This axle carries a chain-driven wheel outside the wall of a small outdoor vehicle. Places are in mm along the axis from the wall's outer face, positive outward.

- Two 20 mm bore bearings: −19 to −5 and 44 to 58. A 1.2 mm circlip holds the inner one at −19.
- Shaft seal for a 28 mm diameter, 61 to 68.
- Wheel hub, 20 mm bore, 70 to 111, with a 6 × 6 × 36 key; an M8 screw and washer clamp it from outside.
- Sprocket, 20 mm bore, −56.3 to −28.3, with a 6 × 6 × 25 key.
- Wheel load at 111.5: 613 N up, with 490 N sideways at 165 mm radius.
- Torque 86 N m; chain pull 2.6 kN at −32.
- Yearly need: 400.

Under a steady load the weakest section is the inner end of the hub's keyseat: 613 × 0.0395 + 490 × 0.165 = 105 N m, or 164 MPa on 640 mm³. With 60 MPa of torsion the combined stress is about 194 MPa. As a steady load C45 carries that without heat treatment, since it yields at about 305 MPa. But the axle turns, so the bending reverses at every turn. On the full section of 785 mm³ it is 134 MPa, and the keyseat's end about doubles it to 268 MPa, while untreated C45 endures only some 220 MPa. So the axle must be made of 42CrMo4 bar, quenched and tempered to at least 1000 MPa, which endures about 325 MPa.

I turn the axle from bar, mill the two keyseats and grind the seats. Only the bearing places are ground to 20.01 mm. The hub and sprocket ends are 19.97 mm, so those parts slide on, and the length between the bearings drops to 19.8 mm, so the outer bearing passes it freely.

A 28 mm collar from 58 to 70 does three jobs: the outer bearing stops on one face, the hub on the other, and the seal runs on its surface. The 19 mm circlip groove ends at the inner bearing's face.

The collar's two inside corners are rounded, as a turning axle cracks at sharp ones: the bending is 144 MPa at the bearing's face and 136 MPa at the hub's, and a sharp corner can triple it, to 432 and 408 MPa. I give them radii of 0.8 mm at the bearing and 0.4 mm at the hub, which hold the rise to about 2 and 2.2 times: some 288 and 299 MPa, within the 325 MPa that the 42CrMo4 endures. These clear the bearing's 1 mm corner and the 0.5 mm chamfer of the hub's bore.

The tip is at 110, 1 mm inside the hub's end, so the end screw's washer clamps the hub and not the axle. Its M8 thread is 20 mm deep.

The model, in CadQuery:

```python
"""Idler axle."""

import cadquery as cq

LEAD_IN = 0.5
SPIGOT_L = 22
BEARING_BORE = 20
BEARING_W = 14
SHOULDER_L = 3
SPACER_L = 49
INNER_BEARING = SHOULDER_L - SPIGOT_L
OUTER_BEARING = INNER_BEARING + BEARING_W + SPACER_L
CLIP_GROOVE_D = 19
CLIP_GROOVE_W = 1.3
COLLAR_D, COLLAR_L = 28, 12
COLLAR_AT = OUTER_BEARING + BEARING_W
HUB_AT = COLLAR_AT + COLLAR_L
SEAT_D, SLIP_D, RELIEF_D = 20.01, 19.97, 19.8  # k6 under the bearings, f7 in hub and sprocket
BEARING_FILLET, HUB_FILLET = 0.8, 0.4  # the collar's inside corners, against fatigue
AXLE_TIP = 110
IDLER_END = -58
AXLE_THREAD_L, AXLE_DRILL_L = 20, 25
KEY_W = 6
KEYSEAT_DEPTH = 3.5
HUB_KEY = (90, 36)
SPROCKET_KEY = (-42, 25)
CLIP_GROOVE_AT = INNER_BEARING - CLIP_GROOVE_W


def turned(*outline):
    """The half section of a piece that is round about z, from (radius, z) corners."""
    return cq.Workplane("XZ").polyline(outline).close()


def keyseat(middle, length):
    """The outline of a parallel key's seat on top of a 20 mm shaft, at its floor."""
    floor = cq.Plane(origin=(0, BEARING_BORE / 2 - KEYSEAT_DEPTH, middle), xDir=(0, 0, 1), normal=(0, 1, 0))
    return cq.Workplane(floor).slot2D(length, KEY_W)


end = IDLER_END
keys = (HUB_KEY, SPROCKET_KEY)

slip, seat, relief, collar = SLIP_D / 2, SEAT_D / 2, RELIEF_D / 2, COLLAR_D / 2
between = (INNER_BEARING + BEARING_W, OUTER_BEARING)
shaft = turned(
    (0, end), (slip - 1, end), (slip, end + 1), (slip, CLIP_GROOVE_AT), (CLIP_GROOVE_D / 2, CLIP_GROOVE_AT), (CLIP_GROOVE_D / 2, INNER_BEARING),
    (seat, INNER_BEARING), (seat, between[0]), (relief, between[0] + 1), (relief, between[1] - 1), (seat, between[1]), (seat, COLLAR_AT),
    (collar, COLLAR_AT), (collar, HUB_AT - LEAD_IN), (collar - LEAD_IN, HUB_AT), (slip, HUB_AT), (slip, AXLE_TIP - 1), (slip - 1, AXLE_TIP), (0, AXLE_TIP),
).revolve(360, (0, 0, 0), (0, 1, 0))
for z, radius, corner in ((COLLAR_AT, seat, BEARING_FILLET), (HUB_AT, slip, HUB_FILLET)):
    shaft = (
        shaft.edges("%CIRCLE")
        .filter(lambda e: abs(e.Center().z - z) < 0.1 and abs(e.radius() - radius) < 0.1)
        .fillet(corner)
    )
for key in keys:
    shaft = shaft.cut(keyseat(*key).extrude(KEY_W))
for diameter, depth in ((8, AXLE_THREAD_L), (6.8, AXLE_DRILL_L)):
    shaft = shaft.faces(">Z").workplane(origin=(0, 0, AXLE_TIP)).hole(diameter, depth)

result = shaft
```
